- Passes heat between a Peltier module and the air, for an oven that is both cooled and heated.
- Datum: centre of the module's rear face; x sideways, y up, z away from the module, in mm. The module is 40 x 40.
- Four M4 screws from the oven side clamp sink and module together. They stand at x ±28, y ±24 and end at z 5.3.
- A fan, 80 x 80 x 25, sits on the far side. Its four M4 screws are on a 71.5 square and reach 10 past the fan.
- A protective earth lead ends on the sink's side, at x 40, y 0, z 19. Through the clamping screws it also earths the oven's heat plate, which stands near high voltage.
- Worst heat: 60 W drawn by the module plus about 11 W taken from the oven, 71 W.
- Room: the sink stands in a sheet-metal opening, 90 along x and 120 along y.
- Room air, 18 to 30 °C.
- 500 a year.

Some 71 W arrive on a 40 mm square and must leave into the fan's air. An 8 mm base spreads the heat, and seven 2 mm fins, 28 mm tall, stand between two thick side walls. The eight gaps are 6 mm wide; their sides offer 8 x 2 x 28 x 80 = 35,800 mm². The temperature this gives is still to be tested.

The section is the same all along, so the sink is sawn from an extrusion in 80 mm lengths, to match the fan. Milling the gaps would turn 47% of each block into chips. 6063 extrudes well and conducts heat well.

The side walls are 9 mm thick because the fan's screws go into their ends: an M4 hole there keeps over 2 mm of metal on both sides. The clamping screws' M4 holes go right through the base and come out in the middle of a gap, so drill and tap run free of the fins.

With nothing to fasten the earth lead to, the sink and the heat plate would stand unearthed near high voltage. So an M4 hole is tapped through the 9 mm side wall at x 40, y 0, z 19, for an M4 x 8 button-head screw with a toothed washer and the lead's ring terminal. Head, terminal and washer stand 2.2 + 1 + 0.5 = 3.7 mm out, within the 5 mm between the sink and its opening; a cap head, 4 mm high, would make that 5.5 mm.

CAD program (build123d, mm):

```python
"""Heat sink."""

from math import dist, radians, tan
from build123d import *

X, Y, Z = Vector(1, 0, 0), Vector(0, 1, 0), Vector(0, 0, 1)
CUT = Mode.SUBTRACT
HERE = [Location()]
SIDES = LEFT, RIGHT = 1, -1


def facing(way, *points):
    """Places at these points, with z pointing that way."""
    return [Plane(point, z_dir=way).location for point in points]


def on(frame, places):
    return [frame * place for place in places]


def span(size, middle=0):
    return middle - size / 2, middle + size / 2


def grid(dx, dy, z=0, x=0):
    return [Pos(u, v, z) for u in span(dx, x) for v in span(dy)]


SKIN, LINER, BACK, FRAME, HEAT_PLATE, HEAVY = 1.21, 1.52, 1.9, 2.28, 3.04, 4.76
FACED, FILM, WASHER = HEAVY - 0.4, 0.38, 1  # a flange milled square after folding; the heat plate's facing
OVEN_WALL = 3
PITCH = {3: 0.5, 4: 0.7, 6: 1}
CABINET = Location()
WIDTH = 740
DEPTH = 380
SKIRT = 60
GAP = 3
HALF = WIDTH / 2
INSIDE_BACK = DEPTH - SKIN - BACK
BAY_Y = (-302, 165)
WELL_LEFT = 34
BULKHEAD = 140
BEHIND = BULKHEAD + FRAME
STAY_X, STAY_Y, WELL_LEG = -122, span(670), Pos(-90, -134, SKIRT)
HINGE_Z, HINGE_IN, LEAF = (440, 718), 14.5, GAP / 2 + SKIN
HINGES = [Pos(-GAP / 2, s * HALF, z) * Rot(90 - 90 * s, 0, 0) for s in SIDES for z in HINGE_Z]
KEY_Z = 151
PANEL_BOARD = Plane((STAY_X + 1.6, 252.5, KEY_Z), -Y, -X).location
PANEL_BOARD_HOLES = grid(67, 38)
SCREW_Z = 30
AXIS_HEIGHT = 52.5
MOTOR_HOLES = 31
CARRIAGE, CARRIAGE_HOLES, STOP_PIN, GUIDE_TOP = 44, 34, 70, HEAVY + 14
RAIL_PITCH = 40
HOLDER = 15
STATIONS, SPARE = 92, 2  # the tray's axes run on past its working places, which are taught
HEADROOM = 0.3


class Drive:
    def __init__(self, name, frame, travel, start, lead):
        self.name, self.frame, self.travel, self.start, self.lead = name, frame, travel, start, lead


DRIVES = REACH, CROSS, LIFT, PUMP = (
    Drive("Reach", Pos(98, -122, SKIRT), 186 + 2 * SPARE, 186 + SPARE, 8),
    Drive("Cross", Plane((321, -205, SKIRT + AXIS_HEIGHT), Y, Z).location, STATIONS + 2 * SPARE, SPARE, 8),
    Drive("Lift", Plane((321 + SCREW_Z, -168, SKIRT + 2 * AXIS_HEIGHT + FACED + STOP_PIN + 37), -Z, -X).location, 37, HEADROOM, 2),
    Drive("Pump", Plane((BULKHEAD, 61, 541), -Z, -X).location, 8, 0, 2))
CARRIAGES = [d.frame * Pos(STOP_PIN / 2 + d.start, 0) for d in DRIVES]
MOTORS = [d.frame * Plane((-FACED, 0, SCREW_Z), Y, X).location for d in DRIVES]
LEAD_NUTS = [c * Plane((CARRIAGE / 2, 0, SCREW_Z), Y, X).location for c in CARRIAGES]
SENSOR_X, SENSOR_Y = 30, -25.5
HOME_SENSORS = [d.frame * (Pos(d.travel + STOP_PIN - SENSOR_X, SENSOR_Y, HEAVY) * Rot(0, 0, 180) if d is LIFT else Pos(SENSOR_X, SENSOR_Y, HEAVY)) for d in DRIVES]
ARRAY_X = 80
TRAY, TRAY_FLOOR = Pos(ARRAY_X, -168, 275), 3
STACK_X = 83
BLOCK, LOWER, BLOCK_DEPTH = Pos(ARRAY_X, PUMP.frame.position.Y, 455), Pos(ARRAY_X, 84, 322), 32
ARRAY_Z = -21
GLAND = 2.5
MOUNTING_PINS = on(BLOCK, facing(-X, (16, 19, -27), (16, -19, -9)))
BOTTLE = Pos(55, 146, 284) * Rot(20, 0, 0)
PUMP_COVER, KNOB_SHELF = Pos(BULKHEAD, 73, 456), Pos(86, 13, 352)
OVEN_FLOOR = 104
OVEN_HINGES = [Pos(56, -276, 711), Pos(56, -276, 374) * Rot(180, 0, 0)]
HEAT_FACE = OVEN_FLOOR - HEAT_PLATE
PELTIER, SPACER, SINK, SINK_HEIGHT = Plane((OVEN_FLOOR, -172, 600), Y, X).location, 28, 80, 36
BLOWERS = [Plane((HEAT_FACE, y, z), Y, -X).location for y, z in ((-75, 675), (-222, 392))]
HEADER = TRAY * Pos(0, STATIONS / 2, 60)
STRIPPER_RODS = [Pos(15, y) for y in span(61)]
STRIPPER_Z = (-13.5, -7.5)
CELL = Pos(ARRAY_X, -46, BLOCK.position.Z + ARRAY_Z)
BASE_THICKNESS = 12.7
BEAM_Z = 65
LASER_Z = 105
BEAM_X = 125
POST = 12.7
TOWER_X, TOWER_WIDTH = (BEHIND + BASE_THICKNESS - ARRAY_X, 141), 32
MIRRORS = [Plane(at, looks, out).location for at, looks, out in (
    ((0, 0, BEAM_Z), X, Z), ((0, 0, -BEAM_Z), X, -Z), ((BEAM_X, 0, LASER_Z), Y, Z), ((BEAM_X, 0, -BEAM_Z), -X, -Z))]
DIFFRACTION = 20
CAMERA_SIZE = 50
LASER_FEET = (80, 330)
CAMERA = Pos(TOWER_X[1], 0) * Rot(0, 0, -DIFFRACTION)
SHIELD_Y = (26, 50)
LENS_SLIDES = [Pos(0, 0, s * 48.5) for s in SIDES]
LENS_SCREW = Plane((-5, 9, 0), z_dir=-X).location
CONTROLLER = Plane((BULKHEAD + 10, 225, 725), Y, X).location
CONTROLLER_HOLES = grid(210, 120) + grid(70, 120)
MAINS_WALL, MAINS_ROOF, SUPPLY_X, SUPPLY_RAIL = WELL_LEFT - 0.5, 256, 262, 12.7  # all mains parts stand off the floor, in a compartment of their own
SUPPLIES = {"Laser supply": (Pos(SUPPLY_X, 255, SKIRT + SUPPLY_RAIL), (160, 150, 110)), "Power supply": (Pos(SUPPLY_X, 105, SKIRT + SUPPLY_RAIL), (160, 100, 50))}
NETWORK = Plane((INSIDE_BACK - 0.5, -290, SKIRT + 30), Y, X).location
UNITS = {"Computer": (Pos(NETWORK.position.X - 35, NETWORK.position.Y, SKIRT) * Rot(0, 0, 90), (90, 70, 45)),
         "HV supply": (Plane((BEHIND, -295, 485), Z, X).location, (120, 70, 35)), "Mains relay": (Plane((BEHIND, 180, 215), Y, X).location, (50, 34, 48))}
INLET, BREAKER = (Plane((DEPTH - SKIN, y, 230), Y, X).location for y in (300, 230))
EXHAUST = Plane((INSIDE_BACK, 160, CELL.position.Z + LASER_Z), Y, -X).location
SUPPLY_FAN = Plane((INSIDE_BACK, 265, 140), Y, -X).location
FAN_HOLES = 105
GUARD = 1.6
EARTHS, BONDS = (Pos(345, 342, SKIRT), Pos(300, 44.5, SKIRT)), 8  # for the inlet alone, and for the bonding leads


def rail_holes(drive):
    length = drive.travel + STOP_PIN
    return on(Pos(length / 2, 0, HEAVY + 4), GridLocations(RAIL_PITCH, 0, (length + 15) // RAIL_PITCH, 1).local_locations)


CAP, BUTTON, SUNK, SET, HEX, TAPPING = "ISO4762 M", "ISO7380 M", "ISO10642 M", "ISO4026 M", "ISO4017 M", "TAPPING "
SCREWS = {  # kind, diameter, length, and the places under the heads; those of the axes, fans and optics get thread locker
    "Frame screw": (BUTTON, 4, 10, [Pos(20, s * y, SKIRT + HEAVY) for s in SIDES for y in (332, 347)]),
    "Bulkhead screw": (BUTTON, 4, 8, [Pos(158, y, SKIRT + FRAME) for y in (-322, 60, 190, 320)]),
    "Back screw": (BUTTON, 4, 8, facing(X, *[(DEPTH - SKIN, y, 42) for y in (-220, 0, 220)])),
    "Stay screw": (BUTTON, 4, 10, [Pos(STAY_X + x, y, SKIRT + HEAVY) for y in STAY_Y for x in (18, 38)]),
    "Leg screw": (BUTTON, 4, 8, [WELL_LEG * Pos(16, y, FRAME) for y in span(22)]),
    "Partition screw": (BUTTON, 4, 8, [Pos(x, MAINS_WALL - 16, SKIRT + FRAME) for x in (190, 340)]),
    "Roof screw": (BUTTON, 4, 8, facing(X, *[(BEHIND + FRAME, y, MAINS_ROOF + 15) for y in (215, 320)])),
    "Side screw": (BUTTON, 4, 6, facing(-X, *[(0, y, z) for y in span(712) for z in (327, 760)])),
    "Top screw": (BUTTON, 4, 6, facing(-X, *[(0, y, 789) for y in span(486)])),
    "Rear screw": (BUTTON, 4, 6, facing(X, *[(DEPTH, s * y, z) for s in SIDES for y, z in ((356, 120), (356, 720), (243, 789))])),
    "Cover screw": (BUTTON, 4, 6, facing(-X, *[(0, y, z) for y in span(670) for z in (327, 760)])),
    "Cover foot screw": (BUTTON, 4, 6, facing(-X, *[(BULKHEAD - SKIN, y, z) for y in (BAY_Y[0] - 13, BAY_Y[1] + 13) for z in (300, 645)])),
    "Well screw": (BUTTON, 4, 6, facing(-X, *[(BULKHEAD - LINER, y, 242) for y in (-318, 70, 280)])),
    "Panel screw": (TAPPING, 4.2, 16, facing(X, *[(STAY_X + HEAVY, y, z) for y in STAY_Y for z in (100, 190)])),
    "Panel board screw": (TAPPING, 2.9, 9.5, on(PANEL_BOARD * Rot(180, 0, 0), PANEL_BOARD_HOLES)),
    "Jamb screw": (SUNK, 4, 8, [p for h in HINGES for p in on(h, facing(-X, *[(0.2, -HINGE_IN, z) for z in span(46)]))]),
    "Leaf screw": (SUNK, 4, 12, [p for h in HINGES for p in on(h, facing(X, *[(-0.2, -HINGE_IN, z) for z in span(46)]))]),
    "Hinge block screw": (TAPPING, 4.2, 25, [p for h in HINGES for p in on(h, facing(X, *[(-LEAF - 6, y, z) for y in span(16, -20.5) for z in span(84)]))]),
    "Rail screw": (CAP, 4, 8, [p for d in DRIVES for p in on(d.frame, rail_holes(d))]),
    "Carriage screw": (CAP, 3, 8, [p for c in CARRIAGES for p in on(c, grid(15, 28, GUIDE_TOP + 4.5))]),
    "Nut screw": (CAP, 3, 8, [n * Pos(x, 0, 3.5) for n in LEAD_NUTS for x in span(16)]),
    "Motor screw": (HEX, 3, 8, [p for m in MOTORS for p in on(m, grid(MOTOR_HOLES, MOTOR_HOLES, FACED))]),
    "Sensor screw": (CAP, 3, 10, [s * Pos(0, 0, 6) for s in HOME_SENSORS]),
    "Reach bed screw": (BUTTON, 4, 10, on(REACH.frame, grid(220, CARRIAGE_HOLES, HEAVY, 130))),
    "Cross bed screw": (BUTTON, 4, 12, on(CARRIAGES[0], grid(CARRIAGE_HOLES, CARRIAGE_HOLES, AXIS_HEIGHT + HEAVY))),
    "Lift bed screw": (BUTTON, 4, 12, on(CARRIAGES[1], grid(CARRIAGE_HOLES, CARRIAGE_HOLES, AXIS_HEIGHT + FACED))),
    "Pump bed screw": (BUTTON, 4, 16, on(PUMP.frame, grid(62, CARRIAGE_HOLES, HEAVY, 39))),
    "Arm screw": (BUTTON, 4, 12, on(CARRIAGES[2], grid(CARRIAGE_HOLES, CARRIAGE_HOLES, AXIS_HEIGHT + FACED + WASHER))),
    "Holder screw": (BUTTON, 4, 20, on(CARRIAGES[3], grid(CARRIAGE_HOLES, CARRIAGE_HOLES, AXIS_HEIGHT + HOLDER))),
    "Tray screw": (BUTTON, 4, 8, on(TRAY, grid(64, 36, TRAY_FLOOR, STACK_X))),
    "Gland screw": (CAP, 4, 16, on(BLOCK, grid(17, 17, GLAND))),
    "Pump block screw": (CAP, 4, 40, [p * Pos(0, 0, BLOCK_DEPTH + WASHER) for p in MOUNTING_PINS]),
    "Lower block screw": (CAP, 4, 40, on(LOWER, facing(-X, *[(-BLOCK_DEPTH / 2 - WASHER, y, 6) for y in span(39)]))),
    "Valve mount screw": (BUTTON, 4, 12, on(LOWER, facing(X, *[(BEHIND + FRAME - ARRAY_X, y, 4) for y in span(44)]))),
    "Bottle holder screw": (BUTTON, 4, 12, on(BOTTLE, facing(X, *[(BEHIND - BOTTLE.position.X, y, 5) for y in span(16)]))),
    "Pump cover screw": (BUTTON, 4, 12, on(PUMP_COVER, facing(-X, *[(-2.5, y, z) for y in span(114) for z in (12, 122)]))),
    "Shelf screw": (BUTTON, 4, 8, on(KNOB_SHELF, facing(-X, *[(54 - FRAME, y, -16) for y in span(24)]))),
    "Oven screw": (BUTTON, 4, 8, facing(-X, *[(BULKHEAD - OVEN_WALL, y, z) for y, z in ((-40, 768), (-250, 768), (-293, 400), (6, 660))])),
    "Oven hinge screw": (BUTTON, 4, 10, [p for h in OVEN_HINGES for p in on(h, facing(X, (19, 0, 10), (19, 0, 26)))]),
    "Heat plate screw": (TAPPING, 4.2, 13, facing(-X, *[(HEAT_FACE, y, z) for y, z in ((-105, 480), (-235, 480), (-170, 712))])),
    "Spacer screw": (BUTTON, 4, 10, [PELTIER * Rot(180, 0, 0) * Pos(x, 0, HEAT_PLATE - FILM) for x in span(24)]),
    "Sink screw": (CAP, 4, 40, on(PELTIER * Rot(180, 0, 0), grid(56, 48, HEAT_PLATE - FILM))),
    "Sink fan screw": (CAP, 4, 35, on(PELTIER, grid(71.5, 71.5, SPACER + 4 + SINK_HEIGHT + 25))),
    "Blower screw": (CAP, 3, 20, [b * Pos(x, 0, z) for b, z in zip(BLOWERS, (17, 15)) for x in span(40)]),
    "Seat screw": (BUTTON, 4, 12, on(HEADER, facing(X, (27, -13, 12), (27, 13, 12)))),
    "Stripper screw": (CAP, 3, 8, [HEADER * at * Pos(0, 0, STRIPPER_Z[0] + 3.2) * Rot(180, 0, 0) for at in STRIPPER_RODS]),
    "Base screw": (BUTTON, 4, 10, facing(-X, *[(BULKHEAD, y, z) for y in (205, 325) for z in (395, 590)])),
    "Tower screw": (CAP, 4, 16, on(CELL, facing(-X, *[(TOWER_X[0] - 8, y, z) for y in span(18) for z in (-35, 95)]))),
    "Detector screw": (CAP, 4, 30, on(CELL, facing(X, *[(TOWER_X[0], y, z) for y in span(42) for z in span(90)]))),
    "Laser screw": (BUTTON, 4, 12, on(CELL, facing(X, *[(TOWER_X[0] + 4, y, z) for y in LASER_FEET for z in span(146, LASER_Z)]))),
    "Shutter screw": (CAP, 4, 16, on(CELL, facing(Y, *[(100, TOWER_WIDTH / 2 + 10, z) for z in span(20, LASER_Z)]))),
    "Bracket screw": (BUTTON, 4, 10, on(CELL, facing(-Y, *[(90, -TOWER_WIDTH / 2 - FRAME, z) for z in span(34)]))),
    "Camera screw": (BUTTON, 4, 8, on(CELL * CAMERA, facing(-Y, *[(x, -CAMERA_SIZE / 2 - FRAME, 0) for x in (60, 95)]))),
    "Optics set screw": (SET, 4, 8, on(CELL, facing(Y, (36, 23, 0)) + [facing(way, (m * Pos(0, 0, 13)).position + way * (POST / 2 + 8))[0] for m, way in zip(MIRRORS, (Y, Y, -Y, -Y))])),
    "Lens screw": (CAP, 3, 20, [CELL * at * LENS_SCREW for at in LENS_SLIDES]),
    "Slide set screw": (SET, 4, 8, [p for at in LENS_SLIDES for p in on(CELL * at, facing(Y, (-2, 23, 0)))]),
    "Shield screw": (CAP, 3, 30, on(CELL, facing(Y, *[(7.5, SHIELD_Y[1] - 3.5, z) for z in span(10)]))),
    "Controller screw": (CAP, 3, 8, on(CONTROLLER * Pos(0, 0, 1.6), CONTROLLER_HOLES)),
    "Supply screw": (BUTTON, 4, 20, [at * Pos(x, 0, 2) for at, size in SUPPLIES.values() for x in span(size[0] + 12)]),
    "Unit screw": (BUTTON, 4, 8, [at * Pos(x, 0, 2) for at, size in UNITS.values() for x in span(size[0] + 12)]),
    "Mains screw": (CAP, 3, 10, [at * Pos(x, 0, 3) for at in (INLET, BREAKER) for x in span(42)]),
    "Exhaust screw": (CAP, 4, 50, on(EXHAUST * Rot(180, 0, 0), grid(FAN_HOLES, FAN_HOLES, BACK + GUARD))),
    "Supply fan screw": (BUTTON, 4, 35, on(SUPPLY_FAN * Rot(180, 0, 0), grid(FAN_HOLES, FAN_HOLES, BACK))),
    "Earth screw": (BUTTON, 4, 6, [EARTHS[0] * Pos(0, 0, 1.5)]),
    "Bonding screw": (BUTTON, 4, 16, [EARTHS[1] * Pos(0, 0, 0.5 + BONDS)]),
}


def outline(points, grow=0):
    """A closed sketch; a third number rounds that corner."""
    with BuildSketch() as sketch:
        Polygon(*[p[:2] for p in points], align=None)
        for radius in {r for p in points for r in p[2:] if r}:
            fillet([v for v in sketch.vertices() for p in points if p[2:] == (radius,) and dist(p[:2], (v.X, v.Y)) < 1e-4], radius)
        if grow:
            offset(amount=grow, kind=Kind.INTERSECTION)
    return sketch.face()


def prism(axis, points, start, end, mode=Mode.ADD, taper=0, grow=0, radii=(0, 0)):
    """Extrudes an outline along x (y, z), y (x, z) or z (x, y); it narrows by the taper on the way, and the radii round its start and its end."""
    plane, way = {"x": (Plane.YZ, X), "y": (Plane.XZ, Y), "z": (Plane.XY, Z)}[axis]
    way, face = way * (1 if end > start else -1), Pos(way * start) * (plane * outline(points, grow))
    body = Solid.extrude(face, way * abs(end - start))
    if taper:
        body = body.draft(body.faces().sort_by(Axis((0, 0, 0), way))[1:-1], Plane(face.center(), z_dir=way), taper)
    for k, radius in zip((0, -1), radii):
        if radius:
            body = body.fillet(radius, body.faces().sort_by(Axis((0, 0, 0), way))[k].edges())
    add(body, mode=mode)


def rounds(places, d, zs, mode=Mode.ADD, taper=0):
    """A cylinder between two heights at each place; with a taper, d is its size at the top."""
    height = abs(zs[1] - zs[0])
    with Locations(*[p * Pos(0, 0, sum(zs) / 2) for p in places]):
        if taper:
            Cone(d / 2 + height * tan(radians(taper)), d / 2, height, mode=mode)
        else:
            Cylinder(d / 2, height, mode=mode)


def holes(places, d, depth):
    rounds(places, d, (-depth, 0), CUT)


def turned(*profile, places=HERE, mode=Mode.ADD):
    """Revolves a closed profile of (diameter, z)."""
    body = Solid.revolve(Plane.XZ * outline([(d / 2, *rest) for d, *rest in profile]), 360, Axis.Z)
    add([at * body for at in places], mode=mode)


def seats(name, frame=CABINET):
    return on(frame.inverse(), SCREWS[name][3])


def threaded(places, d, depth):
    core, floor = d - PITCH[d], -depth - 2 * PITCH[d]
    turned((0, 0), (d, 0), (d, -depth), (core, -depth), (core, floor), (0, floor), places=places, mode=CUT)


def tapped(*names, frame=CABINET):
    """Tapped holes for these screws, running on past their tips."""
    for name in names:
        _, d, length, _ = SCREWS[name]
        threaded(seats(name, frame), d, length + 2 * PITCH[d])


SINK_FRAME = PELTIER * Pos(0, 0, SPACER + 4)


def sink_section():
    gaps = [(x + dx, z, r) for x in range(28, -29, -8) for dx, z, r in ((3, SINK_HEIGHT, 0.5), (3, 8, 2), (-3, 8, 2), (-3, SINK_HEIGHT, 0.5))]
    return [(-SINK / 2, 0, 0.5), (SINK / 2, 0, 0.5), (SINK / 2, SINK_HEIGHT, 0.5), *gaps, (-SINK / 2, SINK_HEIGHT, 0.5)]


with BuildPart() as p:
    prism("y", sink_section(), *span(SINK))
    holes(seats("Sink screw", SINK_FRAME), 4, 50)
    tapped("Sink fan screw", frame=SINK_FRAME)
    threaded(facing(X, (SINK / 2, 0, 19)), 4, 10)  # for the earth lead's screw, right through the side wall

result = p.part
```
